Inside a round cleaning robot, one level plate (1,000 a year) carries two 5 kg water tanks above the drives, within a shell of 188 mm inner radius that has a ledge at 186.5 near ±38° from the front; leaks must drain. From the axis, front at -y, it meets: M5 uprights (±100,-123), (±122,69), (±175,42); 6 mm rod noses (±122,±23); M4 buffers (±122,0), each module pushing up 170 N, or one alone up to 335 N; M4 bulkhead (±60,-108); M4 caster bridge (±116,97), (±116,129), flush on top; 3 x 24 divider tabs (0,-70), (0,130); 33 x 29 loom grommets (±70,-139); 12 mm hose grommets (±108,-106). M3 screws hold pumps (±87.5,-64), (±128.5,-64), driver (±46,-128), (±46,-152), door brackets (±131,92), (±143,92), manifold (-29,-20), (-29,18), (101,-24), front panel (±52,-170), camera bracket (±16,-171) and, flush, battery socket (-72,-71), (-72,-45) and bin sensor (-62,28), its 6 mm peg at (-51,28).

Nearly everything here is a hole in one flat plane, so the deck is a laser-cut disc of 3 mm mild steel, zinc-plated, with no bends.

The thickness is settled by the drive modules. Between the uprights at y = 69 and -123, 335 N bends a 60 mm wide strip with about 14.8 N m. Less the buffer's screw hole, that is about 178 MPa, against 235 MPa yield. Three millimetres also holds six turns of M3, so pumps, driver, door brackets, manifold and front panel screw straight into the plate.

The radius is 187 mm, 1 mm inside the shell, with two shallow notches to 185.5 mm for the ledge. The rod holes are reamed to 6 mm, because they locate the wheels. The screws of the caster bridge, the bin's sensor and the battery socket are countersunk. Four 9 mm drains lie near the edge, away from the loom openings.

The model, in OpenSCAD:

```openscad
// Deck.

$fn = 96;
eps = 0.01;

CLEAR = [[2, 2.4], [2.5, 2.9], [3, 3.4], [4, 4.5], [5, 5.5]];  // clearance holes; a hole at a screw's own size is tapped

function polar(r, bearing) = [r * sin(bearing), -r * cos(bearing)];

// Spots on the left, each with its mirror image.
function both(spots) = [for (p = spots) for (side = [1, -1]) [side * p[0], p[1]]];

function shifted(spots, origins) = [for (o = origins) for (p = spots) o + p];

LEDGE_R = 186.5;
MAGNET_X = 137;
CATCH_Y = 109;
PLATE_T = 3;
PLATE_R = 187;
FRONT_UPRIGHTS = both([[100, -123]]);
REAR_LOWER = both([[122, 69]]);
REAR_UPPER = both([[175, 42]]);
FRONT_LUGS = both([[52, -170]]);
BULKHEAD_Y = -95;
BULKHEAD_T = 2;
BULKHEAD_SCREWS = both([[60, -108]]);
DIVIDER_TABS = [-70, 130];
TAB_L = 24;
CARRIER_X = 122;
ROD_Y = 23;
SPIGOT_D = 6;
ROD_SEATS = [[0, -ROD_Y], [0, ROD_Y]];
MODULES = both([[CARRIER_X, 0]]);
RODS = shifted(ROD_SEATS, MODULES);
REAR_BRIDGE_SCREWS = both([[116, 97], [116, 129]]);
MANIFOLD_EARS = [[-29, -20], [-29, 18], [101, -24]];
BIN_SENSOR = [-62, 28];
VALVE_X = 108;
COUPLING_GAP = 1;
GROMMET_D = 12;
ELBOW_Z = 8;
DECK_DRAIN_D = 9;
DECK_DRAINS = both([[150, -58], [102, 146]]);
PUMP_X = VALVE_X;
PUMP_Y = -64;
PUMP_EAR = 20.5;
HOSE_Y = BULKHEAD_Y - BULKHEAD_T - COUPLING_GAP - ELBOW_Z;
BATTERY_SOCKET = [-72, -58];
SOCKET_SCREWS = [[0, -13], [0, 13]];
DRIVER_SCREWS = both([[46, -152], [46, -128]]);
RANGER_FEET = both([[16, -171]]);
DOOR_BRACKET_SCREWS = both([[MAGNET_X - 6, CATCH_Y - 17], [MAGNET_X + 6, CATCH_Y - 17]]);
CABLE_WINDOWS = both([[70, -139]]);
WINDOW_W = 33;
WINDOW_L = 29;
WINDOW_R = 6;
SENSOR_PITCH = 11;

LOWER_UPRIGHTS = concat(FRONT_UPRIGHTS, REAR_LOWER);
PUMPS = both([[PUMP_X, PUMP_Y]]);
PUMP_SCREWS = shifted(both([[PUMP_EAR, 0]]), PUMPS);
GROMMETS = both([[VALVE_X, HOSE_Y]]);

module holes(spots, d) {
    for (p = spots) translate(p) circle(d = d);
}

// A piece of a ring, from one bearing to another.
module sector(r0, r1, start, end) {
    polygon(concat(
        [for (i = [0:20]) polar(r0, start + (end - start) * i / 20)],
        [for (i = [20:-1:0]) polar(r1, start + (end - start) * i / 20)]
    ));
}

// Holes with seats for ISO 10642 screws that go down into the plate.
module countersunk(spots, d) {
    r = lookup(d, CLEAR) / 2;
    head_r = 1.12 * d;
    for (p = spots) translate(p)
        rotate_extrude()
            polygon([
                [0, -eps], [r, -eps], [r, PLATE_T - (head_r - r)],
                [head_r + eps, PLATE_T + eps], [0, PLATE_T + eps]
            ]);
}

module divider_slots() {
    for (y = DIVIDER_TABS) translate([0, y])
        square([PLATE_T + 0.2, TAB_L + 0.2], center = true);
}

module cable_windows() {
    for (p = CABLE_WINDOWS) translate(p)
        offset(r = WINDOW_R)
            square([WINDOW_W - 2 * WINDOW_R, WINDOW_L - 2 * WINDOW_R], center = true);
}

module deck_outline() {
    difference() {
        circle(r = PLATE_R, $fn = 720);
        for (bearing = [-38, 38])
            sector(LEDGE_R - 1, 200, bearing - 5, bearing + 5);
        divider_slots();
        cable_windows();
        holes(GROMMETS, GROMMET_D);
        holes(DECK_DRAINS, DECK_DRAIN_D);
        holes(concat(LOWER_UPRIGHTS, REAR_UPPER), lookup(5, CLEAR));
        holes(RODS, SPIGOT_D);
        holes(concat(BULKHEAD_SCREWS, MODULES), lookup(4, CLEAR));
        holes(RANGER_FEET, lookup(3, CLEAR));
        holes([BIN_SENSOR + [SENSOR_PITCH, 0]], 6.3);
        holes(concat(PUMP_SCREWS, DRIVER_SCREWS, DOOR_BRACKET_SCREWS, MANIFOLD_EARS, FRONT_LUGS), 3);
    }
}

module deck() {
    difference() {
        linear_extrude(PLATE_T) deck_outline();
        countersunk(REAR_BRIDGE_SCREWS, 4);
        countersunk(concat([BIN_SENSOR], shifted(SOCKET_SCREWS, [BATTERY_SOCKET])), 3);
    }
}

deck();
```
